The control board of a wiper motor needs a case on top of the gearbox; x and y run from the wheel's axle, heights from a plane 11 mm below the gearbox's cover. The gearbox offers a deck at 25 mm, a round chamber (radius 40.7, top at 37) and two 6.2 mm screw bosses, 28 mm high, at (-68, -26.5) and (-44, -26.5); the board's underside lies at 42.3, over those screws, and a lid closes at 46.5 on five catches. Contacts come up through the chamber's top near (-21, -18) and two leads near (-32, -8), while the car's plug enters from below at (-48.2, -39.8), 16 mm deep, on four 2.8 x 0.8 blades 5 mm apart that must be held firmly, with the plug latched and unable to go in reversed; it sees splashes and 80 °C, and we make 150,000 a year.

I mould case and plug socket as one piece in PA6, tough enough for snap catches and pressed-in blades. Walls are about 1.5 mm. The deep room for the board reaches to y = -34.4, which leaves a wall of 1.7 mm between it and the socket; if it stopped 2 mm short of that, the wall would be 3.7 mm thick, and would sink and hold voids.

The floor is stepped: deep over the deck, where tall components hang, and shallow over the chamber, where 1.3 mm of floor leaves 4 mm under the board. Two hollow pillars carry the board at 42.3 mm and slip over the gearbox's bosses, so one pair of screws holds board and case together. Windows in the floor match those for contacts and leads.

The socket's floor is 3 mm thick, with slots 2.74 mm wide that grip the 2.8 mm blades. A rib 5 mm off centre stops a reversed plug. Outside, a ramp and a small nub catch the plug's latches; each needs a slide in the mould. The lid's five barbs are 0.7 mm high and formed by the core.

Splashes could enter at three places: the lid only rests on a plain 1.5 mm rim, the floor only lies on the chamber's top round the windows, and the pillars are open from below, beside the screws. So at assembly a 1 mm bead of polyurethane sealant goes on the rim, another on the chamber's top in one loop round both windows, 1 mm clear of them to spare the contacts, and a ring round the foot of each screw boss. Catches and screws hold the joints while it cures; after that the lid can't be opened for repair. Silicone would give off vapour that leaves an insulating film on the contacts.

The model, in FreeCAD:

```python
"""Module case."""

import FreeCAD as App
import Part
from FreeCAD import Vector
from math import atan2, cos, degrees, dist, radians, sin, tan

DRAFT = 0.6


def polar(r, angle):
    return r * cos(radians(angle)), r * sin(radians(angle))


def bearing_of(a, b):
    return degrees(atan2(b[1] - a[1], b[0] - a[0]))


DECK_Z = 25
TOP_Z = 37
CHAMBER_R = 40.7
CLEAR_R = 1.6
LID_Z = 46.5  # the rim, which takes a bead of sealant under the lid
CASE_WALL = 1.5
SHROUD_X, SHROUD_Y, SHROUD_Z, SHROUD_FLOOR = (-60.8, -35.6), (-45.2, -34.3), 14, (30, 33)
MODULE_OUTLINE = [(-77, SHROUD_Y[1]), (SHROUD_X[0], SHROUD_Y[1]), (SHROUD_X[0], SHROUD_Y[0]), (SHROUD_X[1], SHROUD_Y[0]), (SHROUD_X[1], SHROUD_Y[1]),
                  (-24.3, SHROUD_Y[1]), (-10.9, -15.3), (-7.8, -8.5), (-39, -0.9), (-53, 9), (-73, 9)]
LATCHES = [(-69, SHROUD_Y[1], -90), (-48.2, SHROUD_Y[0], -90), (-29.5, SHROUD_Y[1], -90), (-74.25, -4.5, 174.7), (-63, 9, 90)]  # x, y, facing
LATCH_W = 4.4
LATCH_Z = 39.5
BOARD_Z = 42.3
MODULE_SCREWS = [(-68, -26.5), (-44, -26.5)]
MODULE_BOSS_R, MODULE_BOSS_Z = 3.1, 28  # bosses of the housing that reach up into the case
BLADE = (2.8, 0.8)
BLADE_PITCH = 5
PLUG_RAMP, PLUG_NUB = (4, 1, 20), (2, 0.5, 21.5)  # what the plug's latches catch, outside the socket: width, height, z of the back
PLUG_KEY = (-5, 1.4, 1.5)  # a rib in the socket lets the plug in one way only: off centre, width, height
TERMINALS = [(sum(SHROUD_X) / 2 + (k - 1.5) * BLADE_PITCH, sum(SHROUD_Y) / 2) for k in range(4)]
FINGER_ANGLE = 206
FINGER_TRACKS = (24, 30)
FINGER_REACH = 7
LEAD_PADS = [(-34, -7.5), (-29.5, -8.2)]


def place(body, x, y, angle=0):
    return body.rotated(Vector(0, 0, 0), Vector(0, 0, 1), angle).translated(Vector(x, y, 0))


def corners(points):
    """Each corner of a counterclockwise polygon, with the directions into and out of it and the sine of its turn."""
    for k, at in enumerate(points):
        u = (at - points[k - 1]).normalize()
        v = (points[(k + 1) % len(points)] - at).normalize()
        yield at, u, v, u.x * v.y - u.y * v.x


def offset(points, grow):
    """The polygon with its sides moved outward."""
    return [at + (u - v) * (grow / turn) for at, u, v, turn in corners(points)]


def shape(points, radius=0, grow=0):
    """A polygon with rounded corners."""
    return offset([Vector(x, y, 0) for x, y in points], grow), radius


def box(x0, x1, y0, y1, radius=0):
    return shape([(x0, y0), (x1, y0), (x1, y1), (x0, y1)], radius)


def outline(sketch, z, grow=0):
    """The wire of a sketch at height z; the corner arcs stay concentric as it grows."""
    points, radius = sketch
    points = [p + Vector(0, 0, z) for p in offset(points, grow)]
    if not radius:
        return Part.makePolygon(points + points[:1])
    arcs = []
    for at, u, v, turn in corners(points):
        r = radius + grow if turn > 0 else radius - grow
        length = r * (1 - u.dot(v)) / abs(turn)
        center = at - (u - v) * (r / abs(turn))
        arcs.append((at - u * length, center + (u - v).normalize() * r, at + v * length))
    edges = []
    for k, (start, middle, end) in enumerate(arcs):
        edges.append(Part.LineSegment(arcs[k - 1][2], start).toShape())
        edges.append(Part.Arc(start, middle, end).toShape())
    return Part.Wire(edges)


def prism(sketch, z0, z1, draft=DRAFT):
    """The sketch stands at z0 and narrows toward z1."""
    if not draft:
        return Part.Face(outline(sketch, z0)).extrude(Vector(0, 0, z1 - z0))
    inset = abs(z1 - z0) * tan(radians(draft))
    return Part.makeLoft([outline(sketch, z0), outline(sketch, z1, -inset)], True, True)


def post(at, r, z0, z1, draft=DRAFT):
    """A round boss or core pin that narrows from z0 up to z1."""
    height = z1 - z0
    return Part.makeCone(r, r - height * tan(radians(draft)), height, Vector(at[0], at[1], z0), Vector(0, 0, 1))


def slab(points, width):
    """A profile of (x, z) points, spread across y."""
    profile = Part.makePolygon([Vector(x, -width / 2, z) for x, z in points + points[:1]])
    return Part.Face(profile).extrude(Vector(0, width, 0))


def module_windows(z0, z1):
    """Where the fingers and the motor's leads pass between wheel chamber and module"""
    fingers = prism(box(-FINGER_REACH - 1.5, 2.4, -5, 5, 1), z0, z1, 0)
    leads = prism(box(-1, dist(*LEAD_PADS) + 1, -1, 1, 0.9), z0, z1, 0)
    return [place(fingers, *polar(sum(FINGER_TRACKS) / 2, FINGER_ANGLE), FINGER_ANGLE - 90),
            place(leads, *LEAD_PADS[0], bearing_of(*LEAD_PADS))]


def module_outline(inset=0):
    return shape(MODULE_OUTLINE, 1.2, -inset)


def shroud_outline(inset=0):
    return box(SHROUD_X[0] + inset, SHROUD_X[1] - inset, SHROUD_Y[0] + inset, SHROUD_Y[1] - inset, 1.2)


PLUG_CATCHES = [(LATCHES[1], PLUG_RAMP), ((SHROUD_X[1], TERMINALS[0][1], 0), PLUG_NUB)]


def case_hollow():
    """The room for the board: deep beside the wheel chamber, shallow over it and over the plug."""
    hollow = (
        prism(module_outline(CASE_WALL), LID_Z, DECK_Z + 1.3)
        .cut(post((0, 0), CHAMBER_R + 2, DECK_Z, TOP_Z + 1.3))
        .cut(prism(box(SHROUD_X[0] - 0.3, -20, -50, SHROUD_Y[1] - 0.1), DECK_Z, SHROUD_FLOOR[1]))  # leaves a wall of 1.7 beside the socket
    )
    for at in MODULE_SCREWS:
        for r, top in ((3.3, BOARD_Z), (MODULE_BOSS_R + 1.5, MODULE_BOSS_Z + 1.5)):
            hollow = hollow.cut(post(at, r, DECK_Z, top))
    return hollow


def make_case():
    lean = (LID_Z - DECK_Z) * tan(radians(DRAFT))
    case = (
        prism(module_outline(), LID_Z, DECK_Z)
        .fuse(prism(shroud_outline(lean + 0.05), DECK_Z, SHROUD_Z))
        .cut(post((0, 0), CHAMBER_R + 0.4, DECK_Z, TOP_Z))
        .cut(case_hollow())
        .cut(prism(shroud_outline(CASE_WALL + 0.2), SHROUD_Z, SHROUD_FLOOR[0]))
    )

    latch = slab([(-0.6, LID_Z), (0, LID_Z), (0.7, LATCH_Z + 1), (0.7, LATCH_Z), (-0.6, LATCH_Z)], LATCH_W - 0.6)
    for at in LATCHES:
        case = case.fuse(place(latch, *at))
    for side in (-1, 1):  # ribs that guard the middle latch and the plug's
        y = side * (LATCH_W / 2 + 2.7)
        case = case.fuse(place(prism(box(-1.2, 2, y - 0.8, y + 0.8), LID_Z, SHROUD_Z), *LATCHES[1]))
    for seat, (width, height, back) in PLUG_CATCHES:
        catch = slab([(-0.6, back), (height, back), (height, back - 0.8), (-0.6, back - 0.8 - 2 * (height + 0.6))], width)
        case = case.fuse(place(catch, *seat))
    off, width, height = PLUG_KEY
    key = prism(box(-width / 2, width / 2, -height, 0.5), SHROUD_FLOOR[0], SHROUD_Z + 1)
    case = case.fuse(place(key, LATCHES[1][0] + off, SHROUD_Y[1] - CASE_WALL - 0.2))

    for at in MODULE_SCREWS:
        case = case.cut(post(at, CLEAR_R, DECK_Z, BOARD_Z, -0.5))
    length, width = BLADE[0] - 0.06, BLADE[1]
    for x, y in TERMINALS:
        corner = Vector(x - length / 2, y - width / 2, SHROUD_FLOOR[0])
        case = case.cut(Part.makeBox(length, width, SHROUD_FLOOR[1] - SHROUD_FLOOR[0], corner))
    for window in module_windows(TOP_Z, TOP_Z + 2):  # one loop of sealant runs round both, under the floor
        case = case.cut(window)
    for at in MODULE_SCREWS:
        case = case.cut(post(at, MODULE_BOSS_R + 0.2, DECK_Z, MODULE_BOSS_Z))
    return case.removeSplitter()


result = make_case()
Part.show(result)
```
